Needed: the driven RF electrode of a plasma etcher, which lies flat under a gas plate and faces the work.

- The gas plate, 15 mm above, blows through 1 mm holes on circles of 48 mm (6 holes), 96 mm (12) and 144 mm (18), evenly spaced, the first of each on the x axis. The gas must pass freely.
- Three M4 screws hold it, on a 204 mm circle at 40, 160 and 280 degrees. Their other ends are fixed in the cooler, earthed gas plate, and the electrode may run 130 K hotter. A ceramic spacer round each screw, 10 mm across, keeps the 15 mm gap; its spigot and a ceramic cap insulate the screw from the gas plate.
- A stainless strap, 12 mm wide, is welded on top at the rim, on the negative x side and 10 mm behind the axis.
- The work covers a circle of about 270 mm, about 130 mm below.
- 600 W, fluorine and oxygen plasma. 12 a year.

Bare 304 stands the plasma and can be welded to the strap. The electrode is a flat disc, 230 mm across and 4 mm thick, milled from plate and drilled.

Each of the 36 gas holes is 8 mm wide and stands in line with a 1 mm jet above, so the jet has 3.5 mm of room all round.

Heat settles the fixing. At 130 K the screw circle's radius of 102 mm grows by 102 x 17e-6 x 130 = 0.23 mm. Tight round holes would make the disc buckle or load the screws sideways. The three holes are therefore radial slots, 4.5 x 6.5 mm. An M4 screw can shift 1.25 mm along them, while together they keep the disc centred. Nearly 10 mm of metal remain between each slot and the rim.

The part in CadQuery (millimetres):

```python
"""Electrode."""

import cadquery as cq

CLEAR = {3: 3.4, 4: 4.5, 5: 5.5, 6: 6.6, 8: 9, 10: 11}
SHOWER_RINGS = ((48, 6), (96, 12), (144, 18))
ELECTRODE_D = 230
ELECTRODE_T = 4
SPACER_CIRCLE = 204
ELECTRODE_HOLE, ELECTRODE_SLOT = 8, 6.5  # the hot electrode grows along radial slots

electrode = cq.Workplane("XY").circle(ELECTRODE_D / 2).extrude(ELECTRODE_T)

for circle, count in SHOWER_RINGS:
    electrode = (
        electrode.faces(">Z")
        .workplane(origin=(0, 0, 0))
        .polarArray(circle / 2, 0, 360, count)
        .hole(ELECTRODE_HOLE)
    )

electrode = (
    electrode.faces(">Z")
    .workplane(origin=(0, 0, 0))
    .polarArray(SPACER_CIRCLE / 2, 40, 360, 3)
    .slot2D(ELECTRODE_SLOT, CLEAR[4])
    .cutThruAll()
)

result = electrode
```
